The main brush of a robot vacuum is driven through an idler, which turns at 1,200 rpm on a 3 mm steel pin held at one end only. It meshes with a nylon pinion of 12 teeth (shift +0.35) at 11.61 mm and with the brush's nylon gear of 26 teeth (no shift, 4 mm wide) at 15.6 mm, all module 0.6 and 20 degrees, in grease. The brush takes 0.07 N m, and 0.3 N m when it jams. The case's pin boss lies 0.2 mm from one face. On the other side a fixed stop, 2.4 mm across, ends 4.2 mm from that first face, 6.3 mm off the axis, and a larger gear sweeps past 4.6 mm from it. Yearly need: 100,000.

At 15.6 mm from a gear with 26 teeth, module 0.6 gives the idler 26 teeth as well, without shift; the small extra distance to the pinion matches the pinion's own shift.

A jammed brush puts 0.3 / 0.0078 = 38 N on each mesh, so the teeth use the full 4 mm of the brush's gear. That leaves 0.2 mm to the stop and 0.6 mm to the gear sweeping past.

Both neighbours are nylon, and acetal runs well against it and on the steel pin. The bore is 3.15 mm over the whole width, because a long bore keeps the gear upright on a pin with one free end.

A ring-shaped recess thins the web to 2.2 mm, so it cools more evenly in the mould. It ends at 11 mm diameter, which leaves a flat rim under the teeth for the stop to bear on.

The model, in FreeCAD:

```python
"""Idler gear."""

import math
import FreeCAD as App
import Part
from FreeCAD import Vector

MODULE = 0.6
BACKLASH = 0.1
ROLLER_GEAR = 26


def polar(r, angle):
    return Vector(r * math.cos(math.radians(angle)), r * math.sin(math.radians(angle)), 0)


def gear(teeth, shift, module=MODULE):
    """Involute spur gear with a tooth on +x."""
    pitch = module * teeth / 2
    base, tip, root = pitch * math.cos(math.radians(20)), pitch + module * (1 + shift), pitch - module * (1.25 - shift)
    involute = lambda r: math.tan(a := math.acos(min(base / r, 1))) - a
    thick = module * (math.pi / 2 + 2 * shift * math.tan(math.radians(20))) - BACKLASH / 2
    half = lambda r: math.degrees(thick / 2 / pitch + involute(pitch) - involute(r))
    low = max(base, root + 0.1)
    edges = []
    for k in range(teeth):
        rise, fall = ([polar(r, k * 360 / teeth + s * half(r)) for r in (root, low, (2 * low + tip) / 3, tip)] for s in (-1, 1))
        edges += [
            Part.LineSegment(rise[0], rise[1]).toShape(),
            Part.Arc(rise[1], rise[2], rise[3]).toShape(),
            Part.LineSegment(rise[3], fall[3]).toShape(),
            Part.Arc(fall[3], fall[2], fall[1]).toShape(),
            Part.LineSegment(fall[1], fall[0]).toShape(),
            Part.LineSegment(fall[0], polar(root, (k + 1) * 360 / teeth - half(root))).toShape(),
        ]
    return Part.Face(Part.Wire(edges))


IDLER_PIN = 3

idler = gear(ROLLER_GEAR, 0).extrude(Vector(0, 0, 4))
pocket = Part.makeCylinder(11 / 2, 4 - 2.2, Vector(0, 0, 2.2))
pocket = pocket.cut(Part.makeCylinder(6.4 / 2, 4 - 2.2, Vector(0, 0, 2.2)))
idler = idler.cut(pocket)
idler = idler.cut(Part.makeCylinder((IDLER_PIN + 0.15) / 2, 4))

result = idler
Part.show(result)
```
